Rollers of a lift run in guide plates on a gripper frame. A thin side sheet holds up each guide plate's inner end, and this part ties that sheet to the frame.

- It is welded to the side of a frame rail: hollow section, 50 mm high, with 5 mm corner radii.
- It is welded to the inner face of the side sheet, which is parallel to the rail, 46 mm away, and covers the rail's whole height.
- Force: up to 300 N, up or down, at the sheet.
- The frame is painted after welding. Lint should have few ledges to lie on.
- Each machine has one on either side: 24 a year.

The rail's side is 50 mm high but flat only over the middle 40 mm. A taller rib would leave a gap at the corner radii, so the rib is 40 mm high and sits 5 mm inside the rail's top and bottom edges.

Its length is the 46 mm between rail and sheet. At 300 N the weld on the rail carries 300 × 46 = 14 N m. A plate 10 mm thick, standing on edge, takes that at 14,000 / 2,670 = 5 MPa, so the thickness gives the welds body rather than strength. On edge it also offers lint only a 10 mm ledge.

It is a plain rectangle, laser-cut from S235 like the sheet-metal pieces around it, with no holes and no bends.

The part in build123d (millimetres):

```python
"""Apron rib."""

from build123d import *

FRAME_Z = (-90, -40)
HEAD_RAIL_Y = 45
HEAD_RAIL = (30, 50)
GUIDE_Y = 104
GUIDE_T = 8
APRON_T = 6
RIB_T = 10


def outline(points, radius=0):
    with BuildSketch() as sketch:
        with BuildLine():
            Polyline(*points, close=True)
        make_face()
        if radius:
            fillet(sketch.vertices(), radius)
    return sketch.sketch


inside, outside = HEAD_RAIL_Y + HEAD_RAIL[0] / 2, GUIDE_Y + GUIDE_T - APRON_T
with BuildPart() as rib:
    extrude(outline([(inside, FRAME_Z[0] + 5), (outside, FRAME_Z[0] + 5), (outside, FRAME_Z[1] - 5), (inside, FRAME_Z[1] - 5)]), RIB_T / 2, both=True)

result = rib.part
```
